Unused port openings in the 1 mm steel rear panel of a rack box need closing, electrically as well as by sight; each box has four, so 8,000 a year. Along the opening, from a datum at its clamped end, a slit 16.4 mm high spans −2.1 to +2.5 mm and a slot 13 high runs from −6 to −84; openings repeat every 22.2 mm in height. Inside the box, a finger 8 mm wide and 1 thick, sloping at 15 degrees, slides along the panel past the datum and pulls the cover inward; its face farther from the panel is then 8.6 mm behind the panel's outer face. The far end has no clamp and must hold itself.

One end hooks and the other is pulled, so a single clamp inside can hold the cover. The plate lies on the panel's outside, 16 mm high and about 80 long, and laps the slot by 1.5 mm above and below. At the far end it steps in by 2.1 mm to a tongue that passes the 1 mm panel with 0.1 to spare and laps 2 mm behind it. The tongue is 12.6 wide for the 13 mm slot.

At the datum a flange turns inward through the slit, 12 mm deep. It has a window 8.8 x 2.6 mm whose inner edge lies 8.6 mm behind the panel's outer face, where the sloping finger bears and draws the plate tight.

The cover closes the slit only as far as the flange's outer face, at the datum. With a slit that runs to +2.5 mm, 2.5 mm stays bare over its full 16.4 mm height, open to sight and to radio noise. The rear panel's designer is therefore asked to end the slit at +0.5 mm, which makes it 2.6 mm wide instead of 4.6; the cover fits it in its present shape. The cover then goes in tongue first, tilted by about 8 degrees, and is held toward the tongue's end while it swings shut. That leaves a seam of 0.5 mm, whose leakage is still to be measured on the box.

Galvanised steel, 1 mm, makes contact with the panel without paint. At 8,000 a year a progressive die pays, and it blanks and bends the piece in one pass.

The model, in OpenSCAD:

```openscad
// Slot cover. The flange is at x = 0; the tongue steps in and hooks behind the rear panel.

$fn = 96;
eps = 0.01;

T = 1;
MID = T / 2;
PLATE_L = 84;
PLATE_H = 16;
TONGUE_W = 12.6;
TONGUE_LAP = 2;
TONGUE_PLAY = 0.1;
RETAINER_OFF = 8;
RETAINER_TRAVEL = 1.5;
FINGER_W = 8;
WEDGE = 15;

step = -PLATE_L + 3.5;
tip = -PLATE_L - TONGUE_LAP;
depth = 2 * T + TONGUE_PLAY;
finger = RETAINER_OFF + T - RETAINER_TRAVEL * tan(WEDGE);  // its far face, at the middle of the retainer's travel
miter = MID * tan(22.5);  // shift of the sheet's corners at the 45 degree bends

// Corners on the outside and on the inside of the three bends
outer = [[0, T], [step - miter, T], [step - depth + miter, -depth]];
inner = [[-T, 0], [step + miter, 0], [step - depth - miter, T - depth]];

// Arc that rounds a corner, from angle a to angle b about its own centre
function bend(corner, r, a, b) =
    let (
        mid = (a + b) / 2,
        centre = corner - r / cos((b - a) / 2) * [cos(mid), sin(mid)],
        n = ceil($fn * abs(b - a) / 360)
    )
    [for (i = [0:n]) let (t = a + (b - a) * i / n) centre + r * [cos(t), sin(t)]];

module plate() {
    linear_extrude(PLATE_H, center = true)
        polygon(concat(
            [[0, -RETAINER_OFF - 4]],
            bend(outer[0], 2 * T, 0, 90),
            bend(outer[1], 2 * T, 90, 135),
            bend(inner[2], T, -45, -90),
            [[tip, T - depth], [tip, -depth]],
            bend(outer[2], 2 * T, -90, -45),
            bend(inner[1], T, 135, 90),
            bend(inner[0], T, 90, 0),
            [[-T, -RETAINER_OFF - 4]]
        ));
}

// The tongue is narrower than the plate
module side() {
    rotate([90, 0, 0])
        linear_extrude(6 * T, center = true)
            polygon([
                [step + 4.5, PLATE_H / 2],
                [step + 4.5, PLATE_H / 2 + eps],
                [tip - eps, PLATE_H / 2 + eps],
                [tip - eps, TONGUE_W / 2],
                [step + 1.5, TONGUE_W / 2]
            ]);
}

// Window for the retainer's finger
module window() {
    translate([-MID, 1.3 - finger, 0])
        cube([T + 2 * eps, 2.6, FINGER_W + 0.8], center = true);
}

difference() {
    plate();
    side();
    mirror([0, 0, 1]) side();
    window();
}
```
